Our power capacitors are packs of small flat elements in oil. Design the element. Each must give 3.84 µF and work at 2400 V, 60 Hz, for the life of the unit.

The elements lie flat against each other at 27 pitch, so that is their pressed thickness. The insulated case leaves 109 for the width. Lengthwise there are 222 from the element's foot to the connecting straps, of which about 10 must stay free.

Each pole leaves through the top by a copper tab, 16 wide and 0.3 thick, which should reach about 100 down into the element. One tab stands 25 to the right of the middle and 6 toward the back, the other 25 to the left and 6 toward the front.

The oil is let in under vacuum after assembly and must reach every layer. We use 7200 a year.

Capacitance in this space means thin film and a long winding. I wind two 5.5 µm aluminium foils with two polypropylene films between them, 121 turns on a mandrel, then press the roll flat to 106 × 27 × 210.

Either side of the 1 mm eye there are 13 mm of build, or 107 µm a turn. Less two foils, that leaves 24 µm for each of the four films. Between foils there are then 48 µm, stressed at 2400/48 = 50 V/µm.

The foils stop 10 short of the film at both ends, so the arc path round the edge is long; 190 of the length is active. A turn averages about 0.2 m, so the foil is some 24 m long, and both its faces work: about 3.8 µF.

The tabs are laid in on their foils as the winder turns. They are set at opposite corners, so the two poles leave 50 apart. The open ends let the oil in. To let it on between the layers, the film must be bought with roughened faces, 24 µm over the peaks: smooth films, pressed flat, would shut it out.

The model, in build123d:

```python
"""Foil element."""

from functools import cache
from build123d import *

T = 2.66  # only sets the default depth in pierce, which the element doesn't use
ELEMENT = (106, 27, 210)
ELEMENT_EYE = 1
FOIL_TAB = (16, 0.3)
FOIL_TAB_AT = (25, 6)
FOIL_TAB_DEEP = 100


def pierce(plane, places, wide, high=None, r=0, depth=2 * T):
    """Round holes, or windows with corners of radius r, to depth on both sides of the plane."""
    with BuildSketch(plane) as sketch:
        with Locations(*places):
            if high is None:
                Circle(wide / 2)
            elif 2 * r >= min(wide, high):
                SlotOverall(max(wide, high), min(wide, high), rotation=90 * (high > wide))
            elif r:
                RectangleRounded(wide, high, r)
            else:
                Rectangle(wide, high)
    extrude(sketch.sketch, depth, both=True, mode=Mode.SUBTRACT)


@cache
def make_foil_element():
    """Two foils of 5.5 um with two polypropylene films between, 121 turns, pressed flat: 3.8 uF at 2400 V. A tab is laid in on each foil."""
    wide, thick, long = ELEMENT
    with BuildPart() as element:
        with BuildSketch():
            SlotOverall(wide, thick)
            SlotOverall(wide - thick + ELEMENT_EYE, ELEMENT_EYE, mode=Mode.SUBTRACT)
        extrude(amount=long)
        pierce(Plane.XY.offset(long), [(s * FOIL_TAB_AT[0], s * FOIL_TAB_AT[1]) for s in (-1, 1)], *FOIL_TAB[:2], depth=FOIL_TAB_DEEP)
    return element.part


result = make_foil_element()
```
